The frame that pushes our robot's snow blade has two parallel arms, which must be led inward to a single pivot in front. Your part is that link, one on each side.

Datum is the elbow, where the arm's centreline ends. The arm is 40 mm square tube, 184 mm from the machine's middle line, and its end is cut for a bend of 56 degrees inward. In front, one flat plate lies above and one below your part, 40 mm apart. They begin 130 mm from the elbow along your centreline, and their outer corner lies at 170 mm. All joints are permanent. The pivot's sleeve begins about 215 mm along.

When the blade catches near one end, the arm's hinge, 116 mm behind the elbow, puts in 2,400 N lengthwise and 800 N upright. Salt and slush are normal. Yearly need: 600.

The neighbours are a 40 mm tube and two plates 40 mm apart, so a 40 mm square tube meets both without packing. I use S235 with a 3 mm wall, sawn to length and powder coated after welding.

The worst bending is where the plates begin. The tube has moved 130 × sin 56 = 108 mm sideways there, so 2,400 N gives 259 N m. The upright force adds 800 N × 195 mm = 156 N m. On a section modulus of about 4,700 mm³ that is 88 MPa in all, well below the yield of 235. The wall thus has plenty in hand for knocks and for welding.

One end is mitred at 28 degrees, half the bend, so that both tubes show the same outline at the elbow and the weld runs round evenly. The other end is cut square. The centreline is 175 mm long: 45 mm lies between the plates, and the tube ends 5 mm past their outer corner, which leaves a land for the weld.

The part in OpenSCAD (millimetres):

```openscad
// Diagonal.

$fn = 96;

ARM = 40;
ARM_WALL = 3;
CRANK = 56;
DIAGONAL = 175;
eps = 0.01;


module rounded_square(size, r) {
    offset(r = r) square(size - 2 * r, center = true);
}


module square_tube(size, wall) {
    difference() {
        rounded_square(size, 2 * wall);
        rounded_square(size - 2 * wall, wall);
    }
}


// Plan of a length of the frame's tube.
module mitred(start, end, start_mitre, end_mitre) {
    half = ARM / 2 + eps;
    a = half * tan(start_mitre);
    b = half * tan(end_mitre);
    polygon([[start - a, -half], [end - b, -half], [end + b, half], [start + a, half]]);
}


intersection() {
    rotate([90, 0, 90])
        linear_extrude(height = 2 * (DIAGONAL + ARM), center = true)
            square_tube(ARM, ARM_WALL);
    linear_extrude(height = 2 * ARM, center = true)
        mitred(0, DIAGONAL, -CRANK / 2, 0);
}
```
